Every drive tray carries an identification label inside its left rail, read when the drive is out. The print is added later and needs a field of at least 25 × 12 mm.

- The free area on the rail is 31 mm long and 15 mm high.
- Part of it is a tongue 4.1 mm high that stands 0.38 mm out from the rail's zinc-plated steel.
- The drive's side passes 0.23 mm from that tongue while it stands centred and loose, but only 0.06 mm once its screws draw the rail's 0.44 mm high seats against it. It must not rub on the label.
- It must stay on in warm air from the drive, up to 60 °C.
- 300,000 a year.

The gap to the drive decides the thickness: film and adhesive together are 0.05 mm. A label of 0.1 mm leaves 0.13 mm free over the raised tongue while the drive is loose and centred, but is 0.04 mm too thick once the drive is screwed in. Even 0.05 mm leaves only 0.01 mm there, so the frame's designer is asked to raise the left rail's screw seats from 0.44 to 0.5 mm, which leaves 0.07 mm free. The right rail's seats stay as they are: the gap between the seats is then 70.14 mm and still takes the widest 2.5-inch drive, 70.1 mm. White PET film is thin, takes print and stands the warmth. It is also flexible enough for its margins to be rubbed down from the tongue onto the rail.

At 28 × 14 mm it holds the print field with at least 1 mm to spare on every side, and still fits the free area without careful aiming. The corners have 0.5 mm radii, because square ones lift first.

It is self-adhesive and cut on a steel-rule die, a cheap tool for a flat outline. How well it holds across the step is to be tested.

The model, in CadQuery:

```python
"""Label."""

import cadquery as cq

LABEL_L = 28
LABEL_W = 14
LABEL_T = 0.05  # film and adhesive together
LABEL_R = 0.5

result = (
    cq.Workplane("XY")
    .rect(LABEL_L, LABEL_W)
    .extrude(LABEL_T)
    .edges("|Z")
    .fillet(LABEL_R)
)
```
